This part joins a small air cylinder to the tip of a gripper arm. The cylinder stands upright beyond the arm's end and presses a pad down on a fixed lower jaw, to hold a freshly printed sheet by its edge.

Datum is the arm's end, at its top face. The arm is a 20 mm square aluminium profile with a T-slot for M5 along its top. The cylinder's axis lies 21 mm beyond the end; its body has an M15 thread and two nuts, 19 mm across flats. It pushes with 41 N, and the reaction lifts this part.

The lower jaw is 3 mm sheet on the arm's end face, held by a single bolt. It is set up or down by 2 mm, and could turn about that bolt. A tab 10 mm wide on its top edge points upward, so please use it to keep the jaw level.

Wet ink and cleaning solvent get here. Plan for 400 a year.

A flat strip on top of the arm is enough: 304 stainless, 4 mm thick, laser cut and tumbled. It needs no coating that solvent could attack.

It measures 140 x 24 mm and reaches 35 mm past the arm's end. The cylinder's body passes through a 15.3 mm hole and is clamped by its own nuts, which the 24 mm width supports fully.

The cylinder's 41 N tries to peel the strip off the arm. Two M5 screws, 12 and 90 mm back from the end, hold it. Their long spacing keeps the pull on the front one to 41 + 41 x 33/78 = 58 N. Bending is greatest at that screw's hole: 41 N x 33 mm on 49 mm³ gives 27 MPa, which is low for stainless.

At the arm's end a window of 4.4 x 10.2 mm takes the lower jaw's tab. With 0.1 mm of play on each side it stops the jaw from turning, yet lets it slide up and down.

CAD program (CadQuery, mm):

```python
"""Tip plate. The origin lies over the arm's end."""

import cadquery as cq

CLEAR = {3: 3.4, 4: 4.5, 5: 5.5, 6: 6.6, 8: 9, 10: 11}
TIP_PLATE, TIP_OVERHANG, TIP_SCREWS = (140, 24, 4), 35, (-90, -12)  # screws from the arm's end
CYLINDER_OUT = 21
CYLINDER_THREAD = 15
LOWER_JAW_T = 3
JAW_TAB = 10
TAB_PLAY = 0.2

result = (
    cq.Workplane("XY")
    .center(TIP_OVERHANG - TIP_PLATE[0] / 2, 0)
    .rect(*TIP_PLATE[:2])
    .extrude(TIP_PLATE[2])
    .edges("|Z")
    .fillet(4)
    .cut(
        cq.Workplane("XY")
        .pushPoints([(x, 0) for x in TIP_SCREWS])
        .circle(CLEAR[5] / 2)
        .extrude(TIP_PLATE[2])
    )
    .cut(
        cq.Workplane("XY")
        .center(CYLINDER_OUT, 0)
        .circle((CYLINDER_THREAD + 0.3) / 2)
        .extrude(TIP_PLATE[2])
    )
    .cut(
        cq.Workplane("XY")
        .center(LOWER_JAW_T / 2, 0)
        .rect(TIP_PLATE[2] + 2 * TAB_PLAY, JAW_TAB + TAB_PLAY)
        .extrude(TIP_PLATE[2])
    )
)
```
